3,000 of these are needed a year, one for each classroom robot car. The piece ties the tops of two upright body panels together and carries two antennas.

- The panels are 1.6 mm thick, and their inner faces stand 94.8 mm apart. Each has a level slot 11.5 x 1.8 mm, in line with the other.
- The antennas sit on SMA bulkhead jacks with a 1/4-36 thread, one towards each side of the car.
- A child's hand presses down with 30 N at the middle.
- Total width over the panels: 120 mm at most.
- Pupils assemble it with a soldering iron and no other tool.

A flat strip of 1.6 mm FR4, etched and routed, fits the panels' slots as it is and takes solder on tinned ends.

It is 15 mm wide. At the middle, 30 N over a span of 94.8 gives 711 N mm, or 111 MPa on a section modulus of 6.4 mm³. The laminate bears about three times that. It is springy, though: about 5 mm of sag if the ends could turn freely, less once soldered.

The shoulders seat against the panels' inner faces and set their distance. The end tabs are 10 wide and 4.4 long, so 2.8 mm stands outside each panel for the solder.

The antenna holes are 6.5 mm, for the 6.35 mm thread, and 69.5 apart. That puts them near the ends, where the bending moment is low and the 8.5 mm left beside each hole sees only 52 MPa. Two short slots lie between them.

The part in OpenSCAD (millimetres):

```openscad
// Top bar.

$fn = 96;

T = 1.6; // laminate
SLOT = 1.8; // width of a slot that takes a board
RELIEF = 0.5; // radius routed into the root of a tab, so that its shoulder seats
LEAD_IN = 0.5; // chamfer on the tip of a tab
SIDES = [1, -1]; // left, right
PANEL_X = 48.2;
BAR_W = 15;
BAR_TAB_W = 10;
BAR_TAB_L = 4.4;
ANTENNA_D = 6.5; // take SMA bulkhead jacks, 1/4-36
ANTENNA_APART = 69.5;
BAR_SLOT_L = 6.5;
BAR_SLOT_APART = 44.5;
eps = 0.01;

shoulder = PANEL_X - T / 2;

function pair(apart) = [-apart / 2, apart / 2];

module spot(place) {
    translate([place[0], place[1]]) rotate(place[2]) children();
}

// The blank with a solder tab at each place, [x, y, turn]. A place lies on the shoulder, and its +y runs out along the tab.
module with_tabs(places, width, length) {
    difference() {
        union() {
            children();
            for (place = places)
                spot(place)
                    polygon([
                        [width / 2, -eps],
                        [width / 2, length - LEAD_IN],
                        [width / 2 - LEAD_IN, length],
                        [LEAD_IN - width / 2, length],
                        [-width / 2, length - LEAD_IN],
                        [-width / 2, -eps]
                    ]);
        }
        for (place = places)
            spot(place)
                for (x = pair(width + 2 * RELIEF))
                    translate([x, 0]) circle(RELIEF);
    }
}

module slot(length, width) {
    hull()
        for (x = pair(length - width))
            translate([x, 0]) circle(d = width);
}

linear_extrude(T)
    difference() {
        with_tabs([for (side = SIDES) [side * shoulder, 0, -90 * side]], BAR_TAB_W, BAR_TAB_L)
            square([2 * shoulder, BAR_W], center = true);
        for (x = pair(ANTENNA_APART))
            translate([x, 0]) circle(d = ANTENNA_D);
        for (x = pair(BAR_SLOT_APART))
            translate([x, 0]) slot(BAR_SLOT_L, SLOT);
    }
```
